- An outer upright of a three-limb transformer core; it carries the flux through one phase's coils.
- Duty: 30 V a turn at 50 Hz, at no more than 1.72 T.
- Datum: the limb's centre. Limbs stand 630 apart. The window between the yokes is 985 high.
- Yokes up to 330 high meet it at both ends, turning the flux by 90°. They are built to this limb's own steps.
- All steel must fit a circle of 340. That includes, on the front and rear faces, a tie plate 80 wide and 10 thick on a 1 mm liner.
- Glass tape and the yoke clamps hold the stack.
- Hot oil; low idle loss matters.
- 400 a year.

Alternating flux and low loss call for grain-oriented steel in thin sheets, here 0.27 mm, with the grain along the limb. The sheets are sheared and stacked; no bolt pierces them.

To fill a circle with rectangles I use seven widths, from 330 down to 140 mm. The stack is 308 mm deep. At half that, 154 mm, the liner and tie plate reach 165 mm, and the plate's corners just fit the circle.

The section is 83,300 mm², about 800 cm² of iron once the coating is taken off. So B = 30 / (4.44 × 50 × 0.080) = 1.69 T.

Both ends are cut at 45°, because flux that turns a square corner would run across the grain. The joints shift by 5 mm either way, so the sheets lap those of the yoke by 10 mm and the flux can step round each gap, provided that a sheet with the other shift lies close by. So the two shifts alternate every two sheets, about 0.5 mm. Books 7 to 40 mm thick would be quicker to stack, but up to about 140 sheets in a row would then have their gaps in line, which would raise the idle loss. Only in the very middle do four sheets share a shift: front and rear are alike, so that the same limb, turned round, serves at the core's other end. I ask the designers of the middle limb and both yokes for the same stacking, counted from the middle, or the sheets won't mesh. The widest sheets measure about 985 mm on the window side and 1645 mm outside.

The model, in CadQuery:

```python
"""Outer core limb."""

import cadquery as cq

SIDES = (-1, 1)
PACKETS = ((330, 40), (310, 69), (290, 88), (260, 109), (230, 125), (190, 140), (140, 154))
WINDOW_H = 985
CORE_SHEET_T = 0.27
CORE_LAP = 10  # of one sheet over the next at each mitre
YOKE_H = PACKETS[0][0]
YOKE_SPAN = WINDOW_H + YOKE_H


def packets(outline):
    """A stepped stack of sheets that lie square to y; outline gives a sheet's corners (x, z) from its half width and the shift of its joints."""
    faces = [0] + [half for _, half in PACKETS]
    stack = cq.Workplane("XZ")
    for (width, end), start in zip(PACKETS, faces):
        count = 2 * round((end - start) / (4 * CORE_SHEET_T))  # books of two sheets; an even number, so that the next packet goes on alternating
        book = (end - start) / count
        for k in range(count):
            shift = (-1) ** k * CORE_LAP / 2
            for s in SIDES:
                stack.add(
                    cq.Workplane("XZ", origin=(0, s * (start + k * book), 0))
                    .polyline(outline(width / 2, shift))
                    .close()
                    .extrude(-s * book)  # away from the middle
                )
    return stack.combine()  # all books at once, which is much quicker than one by one


h = YOKE_SPAN / 2

result = packets(lambda w, s: [(w, s - h - w), (w, h + w - s), (-w, h - w - s), (-w, s + w - h)])
```
